The body of an eight-contact data plug enters the jack, latches there and holds a wired insert. In mm; y runs back from the body's front, z up from the cable axis.

- Jack: body 11.68 ±0.1 wide, z ±3.3 to y 13; latch shoulders at y 5.89, 2.77 above the top, 6.10 wide, pressed below 1.5 by 2–20 N; nose at most 2.34 ahead.
- Eight 0.4 contacts at 1.02 pitch, pressed in from below; heads seat at z −2.35, barbs span y 1.3–2.9.
- Insert from behind: 8.9 wide, top z 1.95; underside z −0.65 or higher from y 1.15 to 3, z −1.2 from there to 4.4, with corners cut 0.7, and z −1.95 behind y 6.2.
- Sprung cable jaws, to be closed to 9.24 at y 12.6.
- Their two tabs: |x| 0.8–3.2, rear faces y 17.95, reaching z −4.02.
- Free beside the cable behind y 16: |x| 1.9–3.4, down to z −0.9, and behind y 18 to −3.5.
- 50 N pull; crossing cords must not hook.
- Wires visible; V-0; no long wall under 1.
- 2,000,000 yearly.

Visible wires and V-0 point to clear polycarbonate, injection moulded with 0.5° of draft.

The latch sets the shape. Its leaf is rooted on a nose 2.2 mm ahead of the body, which lengthens the spring. It is 0.7 to 0.8 mm thick, so a cross rib parts it into two lands under 2 mm long that still fill. The lever turns down to a tail 0.4 mm above the top, and crossing cords ride over it. The tail is too thick to flex, so it is forked and dips through a roof notch into the free room beside the cable.

The cavity's side walls close the jaws. Behind a window in the floor, a strap catches the tabs with 0.05 mm of play. Filled corners admit the insert one way up. Slits 1.4 mm long give the contacts' barbs 0.1 mm of bite at each end.

Two points need proof: release is estimated at 1.5 N, under the 2 N asked, and at 50 N the nose yields where it is 0.85 mm thick, unless the jack keeps the latch from lifting.

The model, in CadQuery:

```python
"""Housing."""

from math import radians, tan

import cadquery as cq

PLUG_W, PLUG_H, REAR_H, PLUG_L = 11.68, 6.6, 7.92, 21.5
PITCH = 1.02
GROOVE_W = 0.56
LATCH_W, LEVER_W, SHOULDER_Y, SHOULDER_H = 6.1, 3.25, 5.89, 2.77
TOP = PLUG_H / 2
BOTTOM = TOP - REAR_H
PIN_X = [(pin - 3.5) * PITCH for pin in range(8)]
DRAFT = 0.5
WALL = 1.1
EDGE_R = 0.4
PLAY = 0.05
SLOPE = tan(radians(DRAFT))
STEP_Y = 13.5  # the body deepens behind the jack's mouth
MOUTH_W, MOUTH_LEAD, BAR_FLOOR, RAMP_Y = 9.4, 0.4, -1.25, (4.4, 5.8)  # cavity
WINDOW_W, WINDOW_Y, STRAP_Z = 8.0, (15.0, 18.0), BOTTOM + 1.05  # catch for the jaws' tabs
GROOVE_L, GROOVE_FLOOR, SLIT_W, SLIT_Y = 3.6, -2.35, 0.4, (1.4, 2.8)  # seats of the blades
NOTCH_W, NOTCH_Y = 6.7, 15.0  # room for the latch's tail
THROAT_D, THROAT_L = (3.8, 5.2), 1.2  # lead-in for the squeezed jacket
NOSE_L = 2.2
NOSE_T, NOSE_Z = 0.85, (-2.4, 1.35)
ROOT_Z, ROOT_R, RUNOUT_Y = -0.75, (0.75, 0.5), (0.2, 1.4)  # round relief, which lets the nose bend with the leaf
ROOT_T, LEAF_T, LEAF_R, LEAF_END, SHOULDER_T = 0.8, 0.7, 0.8, 3.3, 1.2
RIB_Y, RIB_W, RIB_T = 0.85, 1.3, 1.3  # a cross rib parts the thin leaf into two lands short enough to fill
KNEE_Y, CREST, CREST_T, TAIL, TAIL_T = 0.5, (15, 6.2), 1.5, (21.5, 0.4), 1.1  # the latch's heights, NOSE_Z and ROOT_Z too, are over the body's top
PAD_Y, FORK_Y, FORK_X = (12.5, 14.5), 15.6, (2.1, 3.15)  # too thick to bend, the tail is forked and dips beside the cable
KEY = 0.7


def roof(y):
    """Half the cavity's height at y."""
    return TOP - WALL - (PLUG_L - y) * SLOPE


def side(y):
    """Half the cavity's width at y."""
    return MOUTH_W / 2 - (PLUG_L - y) * SLOPE


def about(size):
    return -size / 2, size / 2


def slab(x, y, z):
    """A block between two values on each axis."""
    return cq.Workplane("XY", origin=(x[0], y[0], z[0])).box(x[1] - x[0], y[1] - y[0], z[1] - z[0], centered=False)


def rounded(corners):
    """A flat outline through corners (u, v, radius)."""
    points = [cq.Vector(u, v, 0) for u, v, _ in corners]
    outline = cq.Sketch().face(cq.Wire.makePolygon(points, close=True))
    for u, v, radius in corners:
        if radius:
            outline.reset().vertices(cq.selectors.NearestToPointSelector((u, v, 0))).fillet(radius)
    return outline.reset()


def mirrored(half):
    """The same, from the corners on one side of its middle line."""
    return rounded([*half, *[(-u, v, radius) for u, v, radius in half[::-1]]])


def housing_cavity(back):
    """The room for insert and jaws, with the notch for the latch's tail, drawn out to y = back."""
    well = WINDOW_Y[0]
    lead = PLUG_L - MOUTH_LEAD
    plan = mirrored([(side(0), 0, 0), (side(lead), lead, 0), (side(PLUG_L) + MOUTH_LEAD, PLUG_L, 0), (side(back) + MOUTH_LEAD, back, 0)])
    cavity = (
        cq.Workplane("YZ")
        .polyline([(WALL, roof(WALL)), (WALL, BAR_FLOOR + RAMP_Y[0] * SLOPE), (RAMP_Y[0], BAR_FLOOR), (RAMP_Y[1], -roof(RAMP_Y[1])),
                   (well, -roof(well)), (well, STRAP_Z + (PLUG_L - well) * SLOPE), (back, STRAP_Z + (PLUG_L - back) * SLOPE), (back, roof(back))])
        .close()
        .extrude(PLUG_W, both=True)
        .intersect(cq.Workplane("XY").placeSketch(plan).extrude(REAR_H, both=True))
    )
    # two filled corners let the insert in one way up only
    for hand in (1, -1):
        corner = cq.Workplane("XZ", origin=(hand * side(RAMP_Y[0]), RAMP_Y[0], BAR_FLOOR)).polygon(4, 2 * KEY).val()
        cavity = cavity.cut(cq.Solid.extrudeLinear(corner, [], cq.Vector(-hand * SLOPE, -1, SLOPE) * RAMP_Y[0]))
    notch = mirrored([(NOTCH_W / 2, NOTCH_Y, EDGE_R), (NOTCH_W / 2 + (back - NOTCH_Y) * SLOPE, back, 0)])
    cavity = cavity.union(cq.Workplane("XY").placeSketch(notch).extrude(TOP))
    # a cone leads the jacket, which the jaws have pressed tall, in between roof and floor
    throat = cq.Solid.makeCone(THROAT_D[0] / 2, THROAT_D[1] / 2, THROAT_L, cq.Vector(0, NOTCH_Y - THROAT_L, 0), cq.Vector(0, 1, 0))
    return cavity.union(cq.Workplane(obj=throat))


def under_leaf(y, thickness, radius):
    """A corner that lies by thickness under the leaf's back."""
    rise = (SHOULDER_H - NOSE_Z[1]) / (SHOULDER_Y - KNEE_Y)
    return y, NOSE_Z[1] + max(y - KNEE_Y, 0) * rise - thickness, radius


def latch_gap():
    """Corners of the gap under the latch: from the housing's top round the relief, and back along leaf, lever and tail."""
    wall, fall = NOSE_T - NOSE_L, (cq.Vector(*TAIL) - cq.Vector(*CREST)).normalized()
    return [(RUNOUT_Y[1], 0, 0), (RUNOUT_Y[0], ROOT_Z, 0.8), (wall, ROOT_Z, ROOT_R[0]), under_leaf(wall, ROOT_T, ROOT_R[1]),
            under_leaf(RIB_Y - RIB_W / 2, LEAF_T, LEAF_R), under_leaf(RIB_Y, RIB_T, 0.45), under_leaf(RIB_Y + RIB_W / 2, LEAF_T, LEAF_R),
            under_leaf(LEAF_END - RIB_W / 2, LEAF_T, LEAF_R), under_leaf(LEAF_END, SHOULDER_T, 0.5), under_leaf(SHOULDER_Y, SHOULDER_T, 0),
            (CREST[0], CREST[1] - CREST_T, 2), (TAIL[0] + TAIL_T / fall.y, TAIL[1], 0.3)]


def latch():
    """Nose, springy leaf, two shoulders, lever, thumb pad, and a tail that leads other cords over the crest."""
    profile = rounded([(WALL / 2, NOSE_Z[0], 0), (WALL / 2, ROOT_Z, 0), *latch_gap()[2:], (*TAIL, 0.2), (*CREST, 3.5), (SHOULDER_Y, SHOULDER_H, 0),
                       (KNEE_Y, NOSE_Z[1], 4), (-NOSE_L, NOSE_Z[1], EDGE_R), (-NOSE_L, NOSE_Z[0], 0.3)])
    plan = mirrored([(LATCH_W / 2 - EDGE_R, -NOSE_L - 0.1, 0), (LATCH_W / 2, EDGE_R - NOSE_L, 0), (LATCH_W / 2, SHOULDER_Y, 0), (LEVER_W / 2, SHOULDER_Y, 0.3),
                     (LEVER_W / 2, PAD_Y[0], 1), (FORK_X[1], PAD_Y[1], 1), (FORK_X[1], TAIL[0], 0), (FORK_X[0], TAIL[0], 0), (FORK_X[0], FORK_Y, 1.5)])
    return (
        cq.Workplane("YZ", origin=(0, 0, TOP))
        .placeSketch(profile)
        .extrude(PLUG_W, both=True)
        .intersect(cq.Workplane("XY").placeSketch(plan).extrude(TOP + CREST[1]))
    )


# the draft lies evenly about the standard's width
half_w = (PLUG_W + PLUG_H * SLOPE) / 2
inset = REAR_H * SLOPE
housing = (
    cq.Workplane("XZ")
    .polyline([(-half_w, TOP), (half_w, TOP), (half_w - inset, BOTTOM), (inset - half_w, BOTTOM)])
    .close()
    .extrude(-PLUG_L)
    .intersect(
        cq.Workplane("YZ")
        .polyline([(0, TOP), (PLUG_L, TOP), (PLUG_L - inset, BOTTOM), (inset, BOTTOM)])
        .close()
        .extrude(PLUG_W, both=True)
    )
    .cut(
        cq.Workplane("YZ")
        .polyline([(-1, -TOP), (-1, BOTTOM - 1), (STEP_Y + EDGE_R, BOTTOM - 1), (STEP_Y, -TOP)])
        .close()
        .extrude(PLUG_W, both=True)
    )
)
front = housing.faces("<Y").edges("not >Z")
housing = housing.edges("|Y").add(front).fillet(EDGE_R)
housing = housing.union(latch())
# the relief runs out across the body's front edge
relief = rounded([*latch_gap()[:2], (-ROOT_R[1], ROOT_Z, 0), (-ROOT_R[1], 0, 0)])
housing = housing.cut(cq.Workplane("YZ", origin=(0, 0, TOP)).placeSketch(relief).extrude(PLUG_W, both=True))
# the nose carries the whole pull on the cord, and is blended into the body
housing = (
    housing.edges("#X")
    .filter(lambda edge: abs(edge.Center().y) < PLAY and abs(edge.Center().x) < LATCH_W / 2 + PLAY)
    .fillet(0.3)
)
housing = housing.cut(housing_cavity(PLUG_L + 1))
housing = housing.cut(slab(about(WINDOW_W), WINDOW_Y, (BOTTOM, -TOP)))
# a groove for each of the jack's springs, and a slit for each blade, whose barbs bite into its ends
seat = slab(about(GROOVE_W), (-1, GROOVE_L), (-TOP, GROOVE_FLOOR)).union(slab(about(SLIT_W), SLIT_Y, (GROOVE_FLOOR, 0)))
for x in PIN_X:
    housing = housing.cut(seat.translate((x, 0, 0)))

result = housing
```
